Two lugs of a 98 kg electrical unit have to be joined to a steel channel that is clamped across a busway. Take the channel's side wall and the busway's face as datums. The wall is 254 mm long, its edge is 32 mm off the face, and it has two 1/2 in bolts with 22 mm washers, 159 mm apart and 18 mm off the face. The lugs are springy sheet, 318 mm apart inside, with hole centres 29 mm out from the wall and 43.5 mm off the face.

Each lug needs a 1/2-13 bolt that stays in this piece, screws back flush while the piece passes between the lugs, and then screws out. Each lug loads it with 480 N, towards the wall or away from it. Stay within 70 mm of the busway's face, and clear a central ridge 40 mm wide and 6 mm high. It is for indoor use, 2,000 a year, with no large dies.

A flat web with two bent ears does this in one piece of 4 mm S355MC, the forming grade, which takes the 3.5 mm inside bends, punched and bent on standard tools. It measures 317 mm over the ears, which leaves 0.5 mm at each lug.

The thickness comes from the load that pulls away from the wall. The web then bends from the washer's edge, 68 mm from the lug: 480 × 68 / (57.5 × 4²/6) = 213 MPa, against a yield of 355 MPa. In 3 mm it would reach 378 MPa.

The web is 52 mm high and starts 7 mm off the busway, above the ridge. Lobes of 5.5 mm at the joining holes give 16.5 mm from hole centre to edge.

Four millimetres hold only two threads, so a collar is drawn 2 mm inward at each ear and tapped through, for three. The ears' free corners are cut off by 6.5 mm.

The model, in FreeCAD:

```python
"""Bracket.

x from the middle, y from the face that lies on the channel's wall, z from the web's lower edge,
which is 7 mm off the busway's face. Only HOLE_Z is measured from the busway's face.
"""

import FreeCAD as App
import Part
from FreeCAD import Vector

HOLE_Z = 18
JOIN_X = 79.5
BOLT_HOLE = 13.5  # in the web, for the joining bolts
BRACKET_L, BRACKET_H = 317, 52
BRACKET_T, BRACKET_R = 4, 3.5
BRACKET_RISE = 7  # from the busway's face to the web's lower edge
EAR_L, EAR_CHAMFER = 51, 6.5
EAR_X = BRACKET_L / 2 - BRACKET_T  # an ear's inner face
END_Y, END_Z = 29, 36.5
COLLAR_BORE, COLLAR_H = 10.8, 2  # drawn inward from each ear and tapped, for three full threads
LOBE_L, LOBE_H = 71, 5.5  # the web is deeper at the joining bolts, for an edge distance of 1.2 holes
THREAD = 12.7
SIDES = (-1, 1)
TOL = 1e-3


def u_section(width, height, t, r, length):
    """Sheet bent into a U, by its outside sizes."""
    x = width / 2
    points = [
        Vector(-x, 0, 0),
        Vector(x, 0, 0),
        Vector(x, height, 0),
        Vector(x - t, height, 0),
        Vector(x - t, t, 0),
        Vector(t - x, t, 0),
        Vector(t - x, height, 0),
        Vector(-x, height, 0),
    ]
    sheet = Part.Face(Part.makePolygon(points + points[:1])).extrude(Vector(0, 0, length))
    for y, radius in ((0, r + t), (t, r)):
        bends = [
            e for e in sheet.Edges
            if abs(e.CenterOfMass.y - y) < TOL and e.BoundBox.ZLength > length / 2
        ]
        sheet = sheet.makeFillet(radius, bends)
    return sheet


bracket = u_section(BRACKET_L, EAR_L, BRACKET_T, BRACKET_R, BRACKET_H)
ear_corners = [
    e for e in bracket.Edges
    if abs(e.CenterOfMass.y - EAR_L) < TOL and e.Length < BRACKET_T + TOL
]
bracket = bracket.makeChamfer(EAR_CHAMFER, ear_corners)

additions = []
holes = [Part.makeCylinder(THREAD / 2, BRACKET_L, Vector(-BRACKET_L / 2, END_Y, END_Z), Vector(1, 0, 0))]
for side in SIDES:
    x = side * JOIN_X
    lobe = Part.makePolygon([
        Vector(x - LOBE_L / 2, 0, 0),
        Vector(x + LOBE_L / 2, 0, 0),
        Vector(x + LOBE_L / 2 - LOBE_H, 0, -LOBE_H),
        Vector(x - LOBE_L / 2 + LOBE_H, 0, -LOBE_H),
        Vector(x - LOBE_L / 2, 0, 0),
    ])
    additions.append(Part.Face(lobe).extrude(Vector(0, BRACKET_T, 0)))
    additions.append(Part.makeCylinder(
        (COLLAR_BORE + BRACKET_T) / 2, COLLAR_H, Vector(side * EAR_X, END_Y, END_Z), Vector(-side, 0, 0)
    ))
    holes.append(Part.makeCylinder(
        BOLT_HOLE / 2, BRACKET_T + 2, Vector(x, -1, HOLE_Z - BRACKET_RISE), Vector(0, 1, 0)
    ))

bracket = bracket.multiFuse(additions).removeSplitter()
result = bracket.cut(holes)
Part.show(result)
```
